An FPV camera sits in the nose of a quadcopter between two upright side plates. This is the left one. Coordinates are (y forward from the craft's centre, h above the bottom plate).

- Bottom plate, 2.5 mm thick: slots 3.3 mm wide at y = 54.35 to 60.15 and 67.35 to 73.15; its edge is cut back to y = 79 under this plate.
- Top plate, 2 mm thick, underside at h = 30: slot at y = 45.85 to 52.15; its front edge is at y = 56.8 beside this plate.
- Cross standoffs, 5 mm in diameter, with M3 threads at (66.1, 31.3) and (80, 4.5).
- The camera fills the space between the plates. Its tilt axis is at (63.7, 13), with M2 threads 3 mm above and below. The 15 mm lens reaches 14 mm forward.
- Tilt from level to 40 degrees, set by hand, usually 25.
- The plate should shield the lens when the craft hits something nose first.
- 200 a year.

A flat plate with tabs locates itself in both slotted plates, so I rout it from 3 mm phenolic laminate. Two lower tabs and a hook over the nose take knocks from the front, and one tab enters the top plate. Round reliefs of 0.85 mm radius at the tab roots let the shoulders seat fully.

Tilt needs no pivot. Four parallel slots, 2.4 mm wide, lie at 25 degrees, the usual setting. The screws use the middle two, 5.7 mm apart. They slide in opposite directions, and the staggered ends of these two slots, 1.75 mm apart between centres, stop the camera just past level and 40 degrees. If they were as long as the outer two, 8.2 mm, the camera could creep forward and tilt on to about 53 degrees. At 25 degrees only the screws' grip would then keep it from sliding about 7 mm forward, which would put the lens over 5 mm proud of the plate. With the short slots the lens can slip forward by 0.8 mm at most at 25 degrees, which keeps it behind the edge.

With the lower standoff at (80, 4.5), the lens rim would have a gap of only 0.001 mm to it near level, less than the screws' play, so it would touch. I put the lower standoff hole at (80.3, 4.2) instead, which makes the gap 0.4 mm. Only the two side plates hold the standoff, so I ask the right plate's designer for the same hole, and for the same short middle slots.

The front edge slopes back from the nose. With the tilt axis in its place, the lens rim lies 1.4 mm behind it at 25 degrees; at level it stands 0.4 mm proud and at 40 degrees 0.05 mm, which I accept.

The upper standoff hole is lengthened rearward by 2.7 mm. A window lightens the rear, and a pocket 1 mm deep lies on the inner face beside the lens.

The model, in build123d:

```python
"""Camera plate left, seen from the right: x is the craft's y, y its z, which is h + 10. The inner face is at z = 3."""

from build123d import *

BOTTOM_T = 2.5
TOP_T = 2
CHEEK_T = 3
INSIDE_H = 30
Z_ARM = 10  # the bottom plate's upper face, where h = 0
Z_BOTTOM = Z_ARM - BOTTOM_T
Z_TOP = Z_ARM + INSIDE_H
M3_CLEAR = 3.2
RELIEF_R = 0.85  # corner reliefs at the tab roots
TAB_PLAY = 0.15
HOOK_Y = 79
CAMERA_TILT = 25
CAMERA_Y, CAMERA_Z = 63.7, Z_ARM + 13
CAMERA_SLOT_W = 2.4
# Centres of the rear ends, along and across the lens axis at 25 degrees, and lengths between end centres; the middle two end the tilt
CAMERA_SLOTS = ((-1.15, -6.9, 8.2), (-1.15, -2.85, 1.75), (-0.6, 2.85, 1.75), (-0.6, 6.9, 8.2))
CROSS_POSTS = ((66.1, Z_TOP + 1.3), (80.3, Z_ARM + 4.2))  # the lower one clears the lens rim by 0.4
CROSS_POST_SLIDE = 2.7
LOWER_TABS, UPPER_TAB = ((54.5, 60), (67.5, 73)), (46, 52)
CHEEK_REAR = [(41.5, Z_TOP, 0), (51.5, Z_ARM + 8.5, 1.5), (47.5, Z_ARM, 0)]
CHEEK_FRONT = [(81.3, Z_BOTTOM, 0.5), (85, Z_ARM + 3.5, 2.5), (70.3, Z_TOP + 5.8, 2.5), (57, Z_TOP + 3.5, 0.5), (57, Z_TOP, 0)]
CHEEK_WINDOW = [(y, Z_ARM + h, 1) for y, h in ((47.3, 25.5), (52, 25.5), (59.3, 9.5), (57.5, 5.5), (53.3, 5.5), (55, 9))]
LENS_POCKET, LENS_POCKET_FROM, LENS_POCKET_H = (10, 20), 10, 1


def outline(corners):
    """A polygon of (x, y, radius) corners, rounded."""
    turn = sum(a[0] * b[1] - a[1] * b[0] for a, b in zip(corners, corners[1:] + corners[:1]))
    with BuildSketch() as shape:
        Polygon(*[c[:2] for c in (corners if turn > 0 else corners[::-1])], align=None)
        for x, y, r in corners:
            if r:
                fillet(shape.vertices().sort_by_distance((x, y, 0))[0], r)
    return shape.sketch


def cheek_outline():
    """A camera plate seen from the right: x is the craft's y, y its z."""
    lower = [c for y0, y1 in LOWER_TABS for c in ((y0, Z_ARM, 0), (y0, Z_BOTTOM, 0.4), (y1, Z_BOTTOM, 0.4), (y1, Z_ARM, 0))]
    hook = [(HOOK_Y + TAB_PLAY, Z_ARM, 0), (HOOK_Y + TAB_PLAY, Z_BOTTOM, 0.4)]
    upper = [(UPPER_TAB[1], Z_TOP, 0), (UPPER_TAB[1], Z_TOP + TOP_T, 0.4), (UPPER_TAB[0], Z_TOP + TOP_T, 0.4), (UPPER_TAB[0], Z_TOP, 0)]
    inset = 0.65 * RELIEF_R
    roots = [(y + way * inset, Z_ARM - inset) for tab in LOWER_TABS for y, way in zip(tab, (-1, 1))] + [(hook[0][0] - inset, Z_ARM - inset)]
    roots += [(y + way * inset, Z_TOP + inset) for y, way in (*zip(UPPER_TAB, (-1, 1)), (CHEEK_FRONT[-1][0], -1))]
    with BuildSketch() as side:
        add(outline(CHEEK_REAR + lower + hook + CHEEK_FRONT + upper))
        with Locations(*roots):
            Circle(RELIEF_R, mode=Mode.SUBTRACT)
    return side.sketch


def lens_pocket():
    with BuildSketch() as pocket:
        with Locations(Location((CAMERA_Y, CAMERA_Z), CAMERA_TILT)), Locations((LENS_POCKET_FROM + LENS_POCKET[0] / 2, 0)):
            RectangleRounded(*LENS_POCKET, 2)
    return pocket.sketch


with BuildPart() as plate:
    with BuildSketch():
        add(cheek_outline())
        add(outline(CHEEK_WINDOW), mode=Mode.SUBTRACT)
        with Locations(*CROSS_POSTS):
            Circle(M3_CLEAR / 2, mode=Mode.SUBTRACT)
        with Locations(CROSS_POSTS[0]), Locations((-CROSS_POST_SLIDE / 2, 0)):
            SlotCenterToCenter(CROSS_POST_SLIDE, M3_CLEAR, mode=Mode.SUBTRACT)
        for x, row, length in CAMERA_SLOTS:
            with Locations(Location((CAMERA_Y, CAMERA_Z), CAMERA_TILT)), Locations((x + length / 2, row)):
                SlotCenterToCenter(length, CAMERA_SLOT_W, mode=Mode.SUBTRACT)
    extrude(amount=CHEEK_T)
    with BuildSketch(Plane.XY.offset(CHEEK_T)):
        add(lens_pocket())
    extrude(amount=-LENS_POCKET_H, mode=Mode.SUBTRACT)

result = plate.part
```
